An 11 kg battery slides into a drone's cage from behind and rests on two of these, 45 mm either side of the middle. Lengths run aft from the drone's centre, midway between the cage's two cross beams; heights are from the cage's floor.
- Pack, in place: from -130 to 144 mm, against rubber stops at its front. It must not slide out if a strap is loose.
- Two cross beams, 10 mm thick and 16 mm high, stand on the floor at -74 and 74 mm.
- M4 screws come up through the floor at -86 and 86 mm.
- Straps 25 mm wide pass under the pack at -108 and 116 mm.
- Landing: 3 g.
- Changed by hand, often with grit about.
- 200 a year.

The pack must slide easily and wear nothing, so the rail is acetal. Its shape is all in the side view, so a laser cuts it from 10 mm plate, and a jig guides the two tapped holes.

Its top is at 19 mm, which leaves 3 mm over the beams where the rail is notched to straddle them. A landing puts 11 x 9.81 x 3 / 2 = 162 N on each rail, and the beams help to carry it.

At the rear a heel rises 10 mm above the track. The pack is lifted over its sloping back, pushed in and dropped behind it. The heel's face is at 145.5 mm, so the pack has 1.5 mm of play and a slightly long one still drops in.

The straps pass through windows 29 mm long and 7 mm high, under a 5 mm bar, so they never lie where the pack slides. Three slots between the beams save mass.

The model, in CadQuery:

```python
"""Battery rail. x runs aft, y up from the cage's floor."""

import cadquery as cq

SIDES = (1, -1)
PITCH = {2.5: 0.45, 3: 0.5, 4: 0.7, 5: 0.8, 6: 1.0, 8: 1.25}  # metric coarse threads
LEG_Y = 74
CAGE_Y = (-142, 148)
PANEL_T = 2
BEARER_T = 10
BEARER_H = 16
STOP_SIZE = (20, 10)
RAIL_T = 10
RAIL_H = 19
RAIL_SCREW_Y = 86
RAIL_HEEL, RAIL_WINDOW = (10, 6, 12), (7, 5)  # the heel: height, length of its top, length of its ramp; the straps' windows: height, bar above
BATTERY_PLAY = 1.5  # between rubber stops and heels, for a pack that is 1 mm too long
BATTERY_Y = (CAGE_Y[0] + PANEL_T + STOP_SIZE[1], 144)
STRAP_Y = (-108, 116)
STRAP_W = 25


def pilot_depth(d, depth):
    """How deep the tap drill goes: two pitches past the thread."""
    return depth + 2 * PITCH[d]


def tapped_holes(points, d, depth):
    """The cutters for tapped holes that run up from the rail's underside."""
    holes = cq.Workplane("XZ").pushPoints(points)
    threads = holes.circle(d / 2).extrude(-depth)
    pilots = (
        cq.Workplane("XZ")
        .pushPoints(points)
        .circle((d - PITCH[d]) / 2)
        .extrude(-pilot_depth(d, depth))
    )
    return threads.union(pilots)


front, heel, (rise, top, ramp) = BATTERY_Y[0], BATTERY_Y[1] + BATTERY_PLAY, RAIL_HEEL

windows = (
    cq.Workplane("XY")
    .pushPoints([(y, RAIL_H - RAIL_WINDOW[1] - RAIL_WINDOW[0] / 2) for y in STRAP_Y])
    .rect(STRAP_W + 4, RAIL_WINDOW[0])
    .extrude(RAIL_T)
    .edges("|Z")
    .fillet(1)
)

rail = (
    cq.Workplane("XY")
    .polyline([
        (front, 0),
        (heel + top + ramp, 0),
        (heel + top + ramp, RAIL_H - 4),
        (heel + top, RAIL_H + rise),
        (heel, RAIL_H + rise),
        (heel, RAIL_H),
        (front, RAIL_H),
    ])
    .close()
    .extrude(RAIL_T)
    # the heel's outer corners
    .edges("|Z")
    .filter(lambda e: e.Center().y > RAIL_H + 1 or e.Center().x > heel + 1)
    .fillet(2)
    # it rides on the bearers
    .rarray(2 * LEG_Y, 1, 2, 1)
    .rect(BEARER_T + 0.4, 2 * BEARER_H)
    .cutBlind(RAIL_T)
    .center(0, RAIL_H / 2)
    .rarray(42, 1, 3, 1)
    .slot2D(34, 9)
    .cutBlind(RAIL_T)
    .cut(windows)
    .cut(tapped_holes([(s * RAIL_SCREW_Y, RAIL_T / 2) for s in SIDES], 4, 10))
)

result = rail
```
